The half of a small robot's gearbox away from the wheel. Datum: output axis at the joint face; X to the motor, Z to the wheel, millimetres.

- Outer faces: Z −9.25, Y ±11.25, motor end X 25.8. Mounting holes 3.2 at (20.8, ±8.8).
- Output shaft: 4.0 across at Z 5, narrowing 0.6° a side to Z −9.25.
- Steel gear pin: 2 across, at X 11.17, ending at Z −7.8.
- Gears: radius 9.3 on the output axis, underside Z −1.1; radius 7.6 on the pin, underside Z −5.2. Both need a running face.
- Motor along X: can 20 across, flats 15 apart, face at X 25.9, bearing boss 6 across, pinion from X 15.6.
- Elastic motor strap: window 5.6 wide, near edge X 30.5 when slack.
- Fitting the wheel pushes the output-axis gear towards −Z with up to 125 N.
- A cover closes it at Z 0.
- 6,000 a year.

Bores, bosses and a motor cradle in one piece point to an injection moulding. I use ABS with 1.4 mm walls, 0.6° draft and both gear axes along the pull.

The shaft's bore follows its taper with 0.16 mm of play. The boss around it ends at Z −1.15 and carries the larger gear. The wheel's push lands there, so three ribs, 1.2 mm thick and 5 mm high, carry it from the boss to the walls. A second boss, up to Z −5.25, holds the pin in a blind seat and carries the other gear.

The cradle runs on to X 37. Its flat, 7.6 mm from the joint, stops the motor from turning, and half of a 6.1 mm bore centres the bearing boss. A ramped lug at X 30 stretches the strap by 0.5 mm.

For the cover, two 1.4 mm pegs stand on solid plastic at the tail, with two 1.55 mm pilot holes at the motor end.

The part in FreeCAD (millimetres):

```python
"""Gearbox case."""

import math
import FreeCAD as App
import Part
from FreeCAD import Vector

DRAFT = 0.6
M3_HOLE = 3.2
BEARING_PLAY = 0.1
PLAY = 0.2
BOX_REAR, BOX_FRONT, BOX_HIGH, BOX_WIDE, BOX_WALL = -11.2, 25.8, 22.5, 18.5, 1.4
BOX_FACE = BOX_WIDE / 2
BOX_FLOOR = BOX_FACE - BOX_WALL
CRADLE_END, CRADLE_D, CRADLE_FLATS = 37, 22.3, 17.5
LUG_X, LUG_LONG, LUG_WIDE, LUG_HIGH = 30, 4.5, 5, 1.8
MOUNT_X, MOUNT_PITCH = 20.8, 17.6
MOUNT_HOLES = [(MOUNT_X, k * MOUNT_PITCH / 2) for k in (-1, 1)]
BOX_SCREWS = [(22.9, -4.9), (22.9, 4.9)]
PEGS = [(-8.7, -8.7), (-8.7, 8.7)]
PEG_D = 1.4
RIB_T, RIB_HIGH = 1.2, 5  # ribs in the case take the push that seats the wheel
MOTOR_D = 20
MOTOR_FLATS = 15
MOTOR_BOSS = 6
MODULE = 0.5
AXLE_PLAY = 0.16  # of the output shaft in case, cover and idler, where shaft and bore are both moulded
CROWN_PINION = 9
IDLER_TEETH = 36
PIN_X = MODULE * (CROWN_PINION + IDLER_TEETH) / 2 - AXLE_PLAY / 2  # set close, since the teeth push the gears apart through their play
PIN_D = 2
PIN_Z = -7.8
CROWN_Z = -5.2
IDLER_Z = -1.1
OUTPUT_Z = 5
THRUST_GAP = 0.05  # crown and idler run on the case's bosses
JOURNAL_D = 4  # the shaft's inner end is flush with the case


def symmetric_wire(half, z):
    """A closed wire from its half at y > 0, a chain of lines (2 points) and arcs (3 points)."""
    other = [[(x, -y) for x, y in run[::-1]] for run in half[::-1]]
    rear = [half[-1][-1], other[0][0]]
    front = [other[-1][-1], half[0][0]]
    edges = []
    for run in half + [rear] + other + [front]:
        points = [Vector(x, y, z) for x, y in run]
        curve = Part.LineSegment if len(points) == 2 else Part.Arc
        edges.append(curve(*points).toShape())
    return Part.Wire(edges)


def drafted(half, high, z=0, inset=0):
    """A solid that narrows upward; half(inset) gives half of its outline."""
    end = high * math.tan(math.radians(DRAFT))
    return Part.makeLoft(
        [symmetric_wire(half(inset), z), symmetric_wire(half(end), z + high)], True, True
    )


def drafted_block(rear, front, wide, high, z=0):
    """A block that narrows upward."""
    return drafted(
        lambda inset: [[(front - inset, wide / 2 - inset), (rear + inset, wide / 2 - inset)]],
        high,
        z,
    )


def rear_corner(rear, side, r):
    """The arc that rounds a rear corner."""
    k = r * (1 - math.sqrt(0.5))
    return [(rear + r, side), (rear + k, side - k), (rear, side - r)]


def double_d(diameter, flats, start, end):
    """The upper half of a flatted bar along X, with drafted ends."""
    high = flats / 2
    lean = high * math.tan(math.radians(DRAFT))
    outline = [(start, 0), (end, 0), (end - lean, high), (start + lean, high), (start, 0)]
    side = Part.Face(Part.makePolygon([Vector(x, -diameter, z) for x, z in outline]))
    bar = Part.makeCylinder(diameter / 2, end - start, Vector(start, 0, 0), Vector(1, 0, 0))
    return bar.common(side.extrude(Vector(0, 2 * diameter, 0)))


def cored_hole(diameter, depth, way, points):
    """The holes that drafted pins leave, upward (way 1) or downward (-1); the diameter is that of their far end."""
    r = diameter / 2
    return Part.makeCompound([
        Part.makeCone(
            r + depth * math.tan(math.radians(DRAFT)), r, depth, Vector(x, y, 0), Vector(0, 0, way)
        )
        for x, y in points
    ])


def motor_seat(length):
    """The room for the motor's can, from the end wall of the gearbox."""
    return double_d(MOTOR_D + PLAY, MOTOR_FLATS + PLAY, BOX_FRONT, BOX_FRONT + length)


def plan(inset):
    """Half of the outline of the box."""
    side = BOX_HIGH / 2 - inset
    corner = rear_corner(BOX_REAR + inset, side, 4 - inset)
    return [[(BOX_FRONT - inset, side), corner[0]], corner]


def room(inset):
    """Half of the outline of the room for the gears."""
    side = BOX_HIGH / 2 - BOX_WALL - inset
    corner = rear_corner(BOX_REAR + BOX_WALL + inset, side, 8.5 - inset)
    (x, y), (end_x, end_y) = (18.2, 6.9), (20, 5.8)
    slope = math.atan2(y - end_y, end_x - x)
    # the draft rounds the wall's corner at (x, y)
    angles = [1.5 * math.pi - slope, 1.25 * math.pi - slope / 2, math.pi]
    bend = [(x + inset * math.cos(a), y + inset * math.sin(a)) for a in angles]
    tip = (end_x - inset, end_y - inset * (1 - math.sin(slope)) / math.cos(slope))
    shoulder = (x - inset, side)
    return [[tip, bend[0]], bend, [bend[-1], shoulder], [shoulder, corner[0]], corner]


def half_shell():
    """What case and cover share, from the joint face up."""
    # room for the pinion's hub
    hub_room = drafted_block(BOX_FRONT - BOX_WALL - 6, BOX_FRONT - BOX_WALL, MOTOR_BOSS, 6)
    # centres the motor by its bearing boss
    boss_seat = Part.makeCylinder(
        (MOTOR_BOSS + BEARING_PLAY) / 2, 3.6, Vector(BOX_FRONT - 1.8, 0, 0), Vector(1, 0, 0)
    )
    # lug for the strap, with a ramp
    outline = [(0, 0), (LUG_LONG, 0), (LUG_LONG - 3, LUG_HIGH), (0, LUG_HIGH), (0, 0)]
    lug = Part.Face(
        Part.makePolygon(
            [Vector(LUG_X + x, -LUG_WIDE / 2, CRADLE_FLATS / 2 + z) for x, z in outline]
        )
    ).extrude(Vector(0, LUG_WIDE, 0))
    # tail eye
    eye_x = BOX_REAR - 2.3
    eye = Part.makeBox(5.6, 5.4, BOX_WALL, Vector(eye_x - 2.8, -2.7, 0))
    upright = [e for e in eye.Edges if abs(e.tangentAt(e.FirstParameter).z) > 0.9]
    eye = eye.makeFillet(0.4, upright)
    eye = eye.cut(Part.makeCylinder(1.3, BOX_WALL + 2, Vector(eye_x, 0, -1)))
    corners = [(BOX_FRONT - 1.7, y) for _, y in MOUNT_HOLES]

    shell = drafted(plan, BOX_FACE)
    shell = shell.fuse(double_d(CRADLE_D, CRADLE_FLATS, BOX_FRONT - 1, CRADLE_END))
    # the loft needs a trace of radius to start the rounded corners from
    shell = shell.cut(drafted(room, BOX_FLOOR, inset=0.001))
    shell = shell.cut(hub_room)
    shell = shell.cut(motor_seat(15))
    shell = shell.cut(boss_seat)
    shell = shell.fuse(lug)
    shell = shell.fuse(eye)
    shell = shell.cut(cored_hole(M3_HOLE, BOX_FACE, 1, MOUNT_HOLES))
    return shell.cut(cored_hole(1.3, BOX_FLOOR - 0.5, 1, corners))  # cores out the corners


def journal(play=0):
    """The inner part of the output shaft; the bores that run on it have the same draft."""
    r, length = (JOURNAL_D + play) / 2, OUTPUT_Z + BOX_FACE
    return Part.makeCone(
        r - length * math.tan(math.radians(DRAFT)), r, length, Vector(0, 0, -BOX_FACE)
    )


rib_long = BOX_HIGH / 2 - BOX_WALL / 2
ribs = drafted_block(-RIB_T / 2, RIB_T / 2, 2 * rib_long, RIB_HIGH, -BOX_FLOOR).fuse(
    drafted_block(-rib_long, 0, RIB_T, RIB_HIGH, -BOX_FLOOR)
)
idler_boss = Part.makeCone(
    3.25, 3.15, BOX_FLOOR + IDLER_Z - THRUST_GAP, Vector(0, 0, -BOX_FLOOR)
)
crown_boss = Part.makeCylinder(
    2.3, BOX_FLOOR + CROWN_Z - THRUST_GAP, Vector(PIN_X, 0, -BOX_FLOOR)
)
# the pin is captive between this blind seat and the cover's
pin_seat = Part.makeCylinder(PIN_D / 2, -PIN_Z, Vector(PIN_X, 0, PIN_Z))
pegs = []
for x, y in PEGS:
    peg = Part.makeCylinder(PEG_D / 2, 2.2, Vector(x, y, 0))
    pegs.append(peg.makeChamfer(0.2, [e for e in peg.Edges if e.BoundBox.ZMin > 1]))

result = half_shell().mirror(Vector(0, 0, 0), Vector(0, 0, 1))
result = result.fuse(ribs)
result = result.fuse(idler_boss)
result = result.fuse(crown_boss)
result = result.cut(journal(AXLE_PLAY))
result = result.cut(pin_seat)
result = result.cut(cored_hole(1.55, 6.5, -1, BOX_SCREWS))
result = result.multiFuse(pegs).removeSplitter()
Part.show(result)
```
